- Stiffens a crawler's box-shaped side frame where the front crossbeam meets it, so that steering forces do not bend the inner wall.
- Datum: sprocket axle at the track's middle; y forward, z up.
- The crossbeam butts on the inner wall from outside, y 748 to 848, z 2 to 82.
- Inside faces of the walls 67 to each side; underside of the top at z 88, with a bend of radius 10 in one corner. Left and right frames have it on opposite sides.
- A coil spring, 120 in diameter, passes through along y, centred at z 10. It moves lengthwise and must not touch.
- Two guide bars, 20 x 16, butt on the front face, centred 57 to each side at z 62.
- Load: 4.7 kN sideways at the idler axle, y 1,044; 7.1 kN as a shock.
- 400 a year, in mud.

The crossbeam pushes on the inner wall exactly where the spring takes up most of the channel. A full cross plate is impossible, so this one arches over the spring.

The arch has a diameter of 132 about the spring's line, which leaves 6 all round. Only 12 of metal then remains between its crown and the frame top. Height cannot be had, so thickness makes up for it: 20 mm gives 240 mm² at the crown, where the walls' 8 mm would give 96.

The plate ends at z 36 in two narrow feet along the walls. Both upper corners are cut by 12 to clear the bend on either hand. Laser-cut S235 will do: I estimate 160 MPa at the shock load, and more if the track also pulls upward. This is to be confirmed with strain gauges.

The part in CadQuery (millimetres):

```python
"""Web plate. Backs the inner wall at the front crossbeam against the side load of steering; it arches over the spring.

Drawn lying flat: x runs across from the track's middle, y is the height above the sprocket axle (the frame's z),
and z runs rearward through the thickness from the front face, which stands at y 768 in the frame.
"""

import cadquery as cq

STRUT_Z = 10  # height of the spring's line above the sprocket axle; it keeps the spring 6.5 clear of the track's rollers below
PLATE_T = 8
FRAME_W = 150
FRAME_TOP = 96
FRAME_IN = FRAME_W / 2 - PLATE_T
CROSS_PLATE_CORNER = 12
WEB_T = 20
WEB_HOLE_D = 132
WEB_BOTTOM = 36


def cross_plate(bottom):
    """What fills the channel from its top down to `bottom`; the corners clear the bends."""
    top = FRAME_TOP - PLATE_T
    return (
        cq.Workplane("XY", origin=(0, bottom, 0))
        .box(2 * FRAME_IN, top - bottom, WEB_T, centered=(True, False, False))
        .edges("|Z and >Y")
        .chamfer(CROSS_PLATE_CORNER)
        .edges("|Z and <Y")
        .chamfer(3)
    )


hole = cq.Workplane("XY", origin=(0, STRUT_Z, 0)).circle(WEB_HOLE_D / 2).extrude(WEB_T)
plate = cross_plate(WEB_BOTTOM).cut(hole)

result = plate
```
